240 a year, please, of the pin that carries a rubber stop on the robot's hull. When the running gear reaches the end of its swing, it lands on the rubber.

Datum: the machined pad on the hull, 27 mm across, z = 0, with z outwards.

- Hull: cast aluminium, M12 thread, 19.7 mm deep and blind. The wall behind has to contain an explosion, so the thread can't go deeper and the pin mustn't bottom in it.
- Rubber: a tube 30 mm outside, 16 mm bore, 25 mm long, bonded on at z = 30 to 55.
- Load: half the robot's weight on one wheel, 1,110 N at 290 mm from the pivot, arrives here at 130 mm. That is 2.5 kN across the pin, centred on z = 45.

It sits outdoors in rain and dirt, and must be tightened from the side.

The load bends the pin where it meets the pad: 2,500 × 45 = 112.5 N m. A plain M12 stud would take all of that in its thread. So I give it a 26 mm shoulder that seats on the pad. Its edge has a 0.5 mm chamfer, so it seats out to a radius of 12.5 mm. Even if it tips on that rim, the stud sees 112.5 / 0.0125 = 9.0 kN, or 130 MPa in its 9.4 mm relief groove. That groove lets the shoulder seat fully.

The stud is 17 mm long, so it stays 2.7 mm short of the end of the thread. The shoulder runs out to z = 30 and backs the rubber. From there a 16 mm spigot fills the rubber's bore to its end.

It is turned from 303 bar, which cuts well and needs no coat. A 6.6 mm cross hole through the thick part takes a tommy bar, so no flats are needed.

CAD program (OpenSCAD, mm):

```openscad
// Buffer pin. Here z runs outwards from the robot's middle, so the hull's pad lies at z = 160.

$fn = 96;

EDGE = 0.5;  // lead-in on turned edges
BUFFER_FROM = 190;
BUFFER_TO = 215;
BUFFER_STUD = 17;
PAD_Y = 160;

STUD_D = 12;
COLLAR_D = 26;
NOSE_D = 16;
BAR_D = 6.6;

// The closed half section, as [radius, z]
BUFFER_PIN = [
    [0, PAD_Y - BUFFER_STUD],
    [STUD_D / 2 - EDGE, PAD_Y - BUFFER_STUD],
    [STUD_D / 2, PAD_Y - BUFFER_STUD + EDGE],
    [STUD_D / 2, PAD_Y],
    [COLLAR_D / 2 - EDGE, PAD_Y],
    [COLLAR_D / 2, PAD_Y + EDGE],
    [COLLAR_D / 2, BUFFER_FROM - EDGE],
    [COLLAR_D / 2 - EDGE, BUFFER_FROM],
    [NOSE_D / 2, BUFFER_FROM],
    [NOSE_D / 2, BUFFER_TO - EDGE],
    [NOSE_D / 2 - EDGE, BUFFER_TO],
    [0, BUFFER_TO]
];
BUFFER_PIN_RELIEF = [9.4, PAD_Y - 3, 3];  // floor diameter, start, width

module groove(floor_d, start, width, deep = 4) {
    translate([floor_d / 2, start])
        square([deep, width]);
}

module pin() {
    difference() {
        rotate_extrude()
            difference() {
                polygon(BUFFER_PIN);  // its end is threaded M12
                groove(BUFFER_PIN_RELIEF[0], BUFFER_PIN_RELIEF[1], BUFFER_PIN_RELIEF[2]);
            }

        // for a tommy bar
        translate([0, 0, (PAD_Y + BUFFER_FROM) / 2])
            rotate([0, 90, 0])
                cylinder(d = BAR_D, h = 28, center = true);
    }
}

pin();
```
